- Links a rail slider inside an open-topped beam to a mast in front of it. 200 a year.
- Datum: centre of the slider's top; x right, y back, z up, in mm.
- Slider: 27 wide, four M3 threads on a 20 square, 3.5 deep.
- Beam: floor at z −13, top at z 32, open from y −16 to 35. Its front is at y −21, its rear wall's inside at y 44.
- Belt: 6 wide, centred on y 39, its back at z 0.25. A clamp holds it by two M3 screws at x ±7, y 31.5.
- Home switch: plunger at y 36.2, z −9.8, pressed by this part's left side, x −14.5.
- Mast: 43 wide, centred on x 0. A level groove in its back, 11.03 high, has its floor at y −23.5 and its middle at z 39.5. Its two M4 screws are at x −8.5 and 7, z 39.5.
- Brace: a plate on the right sides of this part and the mast, x 21.5. Its M3 screw in this part is at y 0, z 39.5.
- Cable clips: one on the column's back, with an M3 screw at x 0, z 17, and one on the left side, with an M3 screw at y 0, z 41.
- Loads: 80 N upward at y −70.5; belt pull 19 N.

The slider sits deep in the beam and the mast stands in front of it, so the carriage must climb out and reach over the edge. One profile, 36 mm wide, does all of this, and all but one corner of it can be milled from one side of an aluminium 6061 block. The inner corner at y 14.5, z 0 is only 1 mm from the slider's edge, and a 2 mm cutter can't reach 36 mm deep. So the slider's seat is milled from below, where a square end mill leaves that corner sharp; the other inner corners may keep a radius of 3 mm.

A column 29 mm deep rises from the slider, 1.5 mm clear of the opening's front edge. At the top an arm 11 mm high reaches forward, 2 mm above the beam. It fits the mast's 11.03 mm groove, which sets the mast plumb, and two M4 screws hold it. Pressing tips bends the arm at its root with 80 × 56 = 4.5 N m, or 4,480 / (36 × 11² / 6) = 6 MPa.

Behind the column a ledge at z 0.25 mm carries the belt without bending it. Its rear lip hangs to z −11 mm, 2 mm above the floor, and trips the home switch.

The slider's screws are sunk 13 mm from the top, so that M3 × 35 screws use 3 mm of its 3.5 mm of thread.

The part in CadQuery (millimetres):

```python
"""Carriage."""

import cadquery as cq

PITCH = {2: 0.4, 2.5: 0.45, 3: 0.5, 4: 0.7, 5: 0.8, 8: 1.25}
CLEAR = {2.5: 2.9, 3: 3.4, 4: 4.5, 8: 9}
SEAT = 0.5
SLIDERS = {12: (45.4, 27, 13, 3, 20, 20, 3.5), 9: (39.9, 20, 10, 2, 16, 15, 3)}  # length, width, height, gap, hole pitches, thread depth
PULLEY_R = 6.11
BELT_T = 0.64
BELT_R = PULLEY_R + BELT_T
CLAMP_OFF = 7.5
CLAMP_HOLES = 14
GANTRY_Y = -86
BEAM_H = 50
BEAM_Z = 330
BEAM_FLOOR = 5
X_RAIL_Y = -13
X_BELT_Y = 26
CARRIAGE_X = (-14.5, 21.5)
CARRIAGE_H = 45
CARRIAGE_HALF = 14.5
ARM_H = 11
CARRIAGE_Z = BEAM_Z + BEAM_FLOOR + SLIDERS[12][2]
HEAD_Y = -169.5
MAST_Y = (41.5, 47.5)
Z_RAIL_X = 7
Z_SCREW = (-8.5, 33.5)
ARM_Z = CARRIAGE_H - ARM_H / 2


def tap(body, plane, origin, d, depth, points=((0, 0),)):
    """A blind thread, with the tap drill's run-on."""
    face = cq.Workplane(plane, origin=origin)
    body = body.copyWorkplane(face).pushPoints(points).hole(d, depth)
    return body.copyWorkplane(face).pushPoints(points).hole(d - PITCH[d], depth + 2 * PITCH[d])


a, nose, ledge, arm = CARRIAGE_HALF, HEAD_Y + MAST_Y[1] - SEAT - GANTRY_Y - X_RAIL_Y, BEAM_Z + BEAM_H / 2 - BELT_R - CARRIAGE_Z, CARRIAGE_H - ARM_H
part = (
    cq.Workplane("YZ")
    .workplane(offset=CARRIAGE_X[0])
    .polyline([(-a, 0), (a, 0), (a, -4.8), (34, -4.8), (34, -11), (42, -11), (42, ledge), (19, ledge), (19, 8), (a, 8),
               (a, CARRIAGE_H), (nose, CARRIAGE_H), (nose, arm), (-a, arm)])
    .close()
    .extrude(CARRIAGE_X[1] - CARRIAGE_X[0])
)

# slider screws
part = (
    part.copyWorkplane(cq.Workplane("XY", origin=(0, 0, CARRIAGE_H)))
    .rarray(SLIDERS[12][4], SLIDERS[12][5], 2, 2)
    .cboreHole(CLEAR[3], 6, CARRIAGE_H - 32, CARRIAGE_H)
)

# belt clamp
part = (
    part.copyWorkplane(cq.Workplane("XY", origin=(0, X_BELT_Y - X_RAIL_Y - CLAMP_OFF, ledge)))
    .rarray(CLAMP_HOLES, 1, 2, 1)
    .hole(3, 6)
)

# mast, clips and brace
part = tap(part, "XZ", (0, nose, ARM_Z), 4, 7.7, [(Z_SCREW[0], 0), (Z_RAIL_X, 0)])
part = tap(part, "ZX", (0, CARRIAGE_HALF, 17), 3, 7)
part = tap(part, "ZY", (CARRIAGE_X[0], 0, 41), 3, 7)
part = tap(part, "YZ", (CARRIAGE_X[1], 0, ARM_Z), 3, 7)

result = part
```
